At each end of a planer's table a free-turning roller, 32 mm in diameter, supports long boards, and two of these pieces hold its fixed axle out from the table's side faces. Measured from the first of two M8 tapped holes in the side face, the second is 45 mm further out at the same height, and the axle's centre is 425 mm out and 4 mm lower; the axle has an M8 thread in its end, which is flush with the side face, and the roller must be set level with the table top on assembly. A 50 kg board may rest wholly on one roller, which puts 250 N on each piece, or nearly 500 N on one if a narrow board lies at the side, and 2,400 are needed a year.

The piece is a cantilever, 380 mm from the outer table bolt to the roller. With 250 N at its end it sees 95 N·m at that bolt, so it needs depth in the upright direction and little thickness.

I cut it by laser from 6 mm mild steel plate and paint it. At the outer bolt it is 31.7 mm deep, less a 9 mm hole, which gives a section modulus of about 980 mm³ and a stress of 97 MPa, or 194 MPa at 500 N, still under the steel's yield point of 235. The end dips a little over 1 mm at 250 N.

The hole at the far end is 8.4 mm, a close fit on the M8 bolt. The two table holes are 9 mm, and their half millimetre of play each way lets the bar tilt, which moves the roller almost 9 mm up or down for levelling before the bolts are tightened. Friction alone doesn't hold that setting under every load. The outer bolt must resist 425/45 of the load, which is 2.4 kN at 250 N and 4.7 kN at 500 N, while an M8 bolt of class 8.8, tightened to 17 kN, grips with about 2.5 kN at a friction coefficient of 0.15. Under a narrow board at the side a bar held by its bolts alone would therefore slip, and that end of the roller could sink 9 mm or more.

The bar therefore has two more holes, 6 mm in diameter, 15 and 60 mm out from the first table hole and level with it; the second is 9 mm short of the table's end. At the second the bar's stress is 181 MPa at 500 N, less than at the outer bolt. The table's designer is asked to keep 15 mm of solid metal behind both. Once the roller is level and the bolts are tight, both are drilled on 12 mm deep into the table, and a 6 x 18 mm spring pin is driven into each. At 500 N a pin carries at most 4.6 kN, and it shears at about 13. A load test must still prove the joint.

The model, in CadQuery:

```python
"""Extension bar. x runs outward from the middle of the table's length and y up from the table top, so the first table hole is at (250, -12)."""

import cadquery as cq

EXTENSION_Y, EXTENSION_Z, BAR_BOLT_Y, BAR_Z, BAR_T = 675, -16, (250, 295), -12, 6
BAR_PIN_Y = (265, 310)  # spring pins 6 x 18, their holes drilled on into the table once the roller is level

bar = (
    cq.Workplane("XY")
    .polyline([
        (BAR_BOLT_Y[0] - 15, BAR_Z - 14),
        (EXTENSION_Y, EXTENSION_Z - 18),
        (EXTENSION_Y, EXTENSION_Z + 18),
        (BAR_BOLT_Y[0] - 15, BAR_Z + 17),
    ])
    .close()
    .extrude(BAR_T / 2, both=True)
    .edges("|Z").edges("<X").fillet(4)
)
end = cq.Workplane("XY").center(EXTENSION_Y, EXTENSION_Z).circle(18).extrude(BAR_T / 2, both=True)

result = (
    bar.union(end)
    .faces(">Z").workplane(origin=(0, 0, 0))
    .pushPoints([(EXTENSION_Y, EXTENSION_Z)]).hole(8.4)
    .faces(">Z").workplane(origin=(0, 0, 0))
    .pushPoints([(y, BAR_Z) for y in BAR_BOLT_Y]).hole(9)
    .faces(">Z").workplane(origin=(0, 0, 0))
    .pushPoints([(y, BAR_Z) for y in BAR_PIN_Y]).hole(6)
)
```
